Each rear wheel of our robot sits directly on the shaft of its gear motor. Please design the piece that holds that motor to the axle beam.

Take the motor's front face and the wheel's axis as datum.
- Motor: 86 mm across, with a pilot 40 mm in diameter and 6 mm high, and four M8 threads on a 66 mm circle, at 45° to the vertical.
- Beam: a 30 mm square steel tube with a 3 mm wall. It ends level with the motor's face, and its centre is 65 mm above the axis.
- Tyre: its inner side is 35 mm outside the motor's face.

At the tyre's contact, 75 mm outside the face and 140 mm below the axis, reckon with 740 N upward together with 240 N sideways. The drive adds 40 N m about the axis. Wet floors, painted axle, 20 pieces a year.

Motor face and beam end lie in one plane, so a single flat plate joins them. I laser-cut it from 8 mm S355 and weld it over the beam's end.

The highest bending is at the beam's lower edge, 50 mm above the axis: 740 × 71 + 240 × 190 = 98 N m. The plate is 82 mm wide there, but the tube holds only the middle 30 mm. If those took it all, 98,000 / (30 × 8² / 6) would give about 306 MPa. The drive's 40 N m push the tyre along the floor with 40 / 0.14 = 286 N, 190 mm below that edge: 54 N m in the plate's plane, and 54,000 / (8 × 30² / 6) = 45 MPa more. That makes 351 at worst, against a yield of 355: too little to spare beside a weld that every bump loads anew. The plate, drawn 8 mm thick, must become 10, which brings the sum down to 195 + 36 = 231 MPa; the screws' heads then still end 17 mm short of the tyre. The line of the upper screws, 92 mm wide less two holes, sees about 116 MPa from the wheel's load.

A 40.3 mm hole takes the motor's pilot, and the plate is thicker than the pilot is high. The four 9 mm holes are drilled. Screws go in from the wheel's side, and their heads end 16 mm from the motor's face, 19 mm short of the tyre.

Round the motor the plate is 92 mm wide. Above, it tapers toward the beam, but still stands 6 mm over the tube's top and more at its sides, as a ledge for the weld.

The part in FreeCAD (millimetres):

```python
"""Motor plate."""

import math
import FreeCAD as App
import Part
from FreeCAD import Vector

CLEAR = {3: 3.4, 4: 4.5, 5: 5.5, 6: 6.6, 8: 9, 10: 11, 12: 13.5}
TYRE_D = 280
AXLE_Z = TYRE_D / 2
ARM_T = 8
BEAM_Z = 205
MOTOR_PILOT = 40
MOTOR_PCD = 66
TUBE = 30


def polar(radius, angle):
    return radius * math.cos(math.radians(angle)), radius * math.sin(math.radians(angle))


def circle(d, count, first=0):
    return [polar(d / 2, first + 360 * k / count) for k in range(count)]


def plate(thickness, outline):
    """A flat piece on z = 0 through (u, v, radius) points; the radius rounds that corner."""
    points = [Vector(u, v, 0) for u, v, radius in outline]
    solid = Part.Face(Part.makePolygon(points + points[:1])).extrude(Vector(0, 0, thickness))
    for size in sorted({radius for u, v, radius in outline}, reverse=True):
        corners = [Vector(u, v, thickness / 2) for u, v, radius in outline if radius == size]
        edges = [e for e in solid.Edges
                 if any(e.CenterOfMass.distanceToPoint(c) < 1e-4 for c in corners)]
        solid = solid.makeFillet(size, edges)
    return solid


BEAM_TOP = BEAM_Z + TUBE / 2
MOTOR_SCREWS = circle(MOTOR_PCD, 4, 45)

part = plate(ARM_T, [(-46, -46, 20), (46, -46, 20), (46, 40, 20), (22, BEAM_TOP - AXLE_Z + 6, 6),
                     (-22, BEAM_TOP - AXLE_Z + 6, 6), (-46, 40, 20)])

holes = [Part.makeCylinder((MOTOR_PILOT + 0.3) / 2, ARM_T + 2, Vector(0, 0, -1))]
holes += [Part.makeCylinder(CLEAR[8] / 2, ARM_T + 2, Vector(u, v, -1)) for u, v in MOTOR_SCREWS]

result = part.cut(holes)
Part.show(result)
```
